A camera and two lamps in the flooded bow of an underwater vehicle are held from above by this piece, which must come off with a hex key when the optics are changed; 12 a year. Measured from the hull's axis, the three optical axes lie 34 mm up, the camera's at the centre and the lamps' 55 mm to each side; each unit has a waist 20.6 mm long, 47 mm across on the camera and 34 mm on the lamps. The cradle below ends at 33.5 mm up, M4 x 70 screws at 30.5 mm to each side run down into a 10 mm tapped plate whose top is 5 mm up, and a fairing slides over everything along the hull, with ribs of 189 mm bore and, within 53 mm of the centre line, a collar whose underside is 72 mm up.

Acetal does not corrode in sea water and does not mark the aluminium housings. The clamp is milled from 20 mm plate, which fits the waists with 0.3 mm at each end and so fixes the units lengthwise.

Its underside lies 34.5 mm up. That leaves 1 mm to the cradle, so the screws close on the waists and not on the cradle. The arches have the waists' own radii, 23.5 and 17 mm.

The screws pass between camera and lamps with about 5 mm of plastic on each side. The top is 66.5 mm up, which leaves 9 mm over the camera and puts 8.5 mm of each screw into the plate. The 4 mm screw heads then pass 1.5 mm below the fairing's collar. A square block 156 mm wide would reach 102 mm from the axis and foul the fairing, so the upper corners are cut back to within 90 mm.

The part in build123d (millimetres):

```python
"""Camera clamp, drawn as seen along the hull.

The origin is on the hull's axis, midway through the clamp's thickness; x runs to starboard, y up and z aft.
The named directions are the vehicle's own, so that STARBOARD, (0, 1, 0), points up here.
"""

from build123d import *

OPTICS_Z = 34
CAMERA_D = 50
LAMP_D = 37
LAMP_Y = 55
CRADLE_T = 20
CRADLE_Y = 78
CRADLE_GAP = 0.5
CRADLE_SCREW_Y = 30.5
WAIST = 1.5
CLAMP_Y, CLAMP_TOP, CLAMP_END_Z = 70, 66.5, 54
CLEAR = {3: 3.4, 4: 4.5, 5: 5.5, 6: 6.6, 8: 9, 10: 11, 12: 12.5}
DOWN = (Align.CENTER, Align.CENTER, Align.MAX)
AFT = (1, 0, 0)
FORE = (-1, 0, 0)
TOP = (0, 0, 1)
STARBOARD = (0, 1, 0)


def at(origin, z=TOP, x=None):
    """A place whose z axis points along z."""
    return Location(Plane(origin, x_dir=x or ((0, z[0], 0) if z in (AFT, FORE) else AFT), z_dir=z))


def drilled(d, depth):
    Cylinder(d / 2, depth, align=DOWN, mode=Mode.SUBTRACT)


def optics_outline(corners):
    with BuildSketch() as outline:
        Polygon(*corners, align=None)
        with Locations((0, OPTICS_Z)):
            Circle(CAMERA_D / 2 - WAIST, mode=Mode.SUBTRACT)
            with Locations((LAMP_Y, 0), (-LAMP_Y, 0)):
                Circle(LAMP_D / 2 - WAIST, mode=Mode.SUBTRACT)
    return outline.sketch


def clamp_outline():
    base, flat = OPTICS_Z + CRADLE_GAP, CRADLE_SCREW_Y + 15
    return optics_outline([(-CRADLE_Y, base), (CRADLE_Y, base), (CRADLE_Y, base + 9), (CLAMP_Y, CLAMP_END_Z), (flat, CLAMP_TOP), (-flat, CLAMP_TOP), (-CLAMP_Y, CLAMP_END_Z), (-CRADLE_Y, base + 9)])


outline = clamp_outline()

with BuildPart() as mount:
    extrude(outline, CRADLE_T / 2, both=True)
    with Locations([at((s * CRADLE_SCREW_Y, CLAMP_TOP, 0), STARBOARD) for s in (1, -1)]):
        drilled(CLEAR[4], CLAMP_TOP)

result = mount.part
```
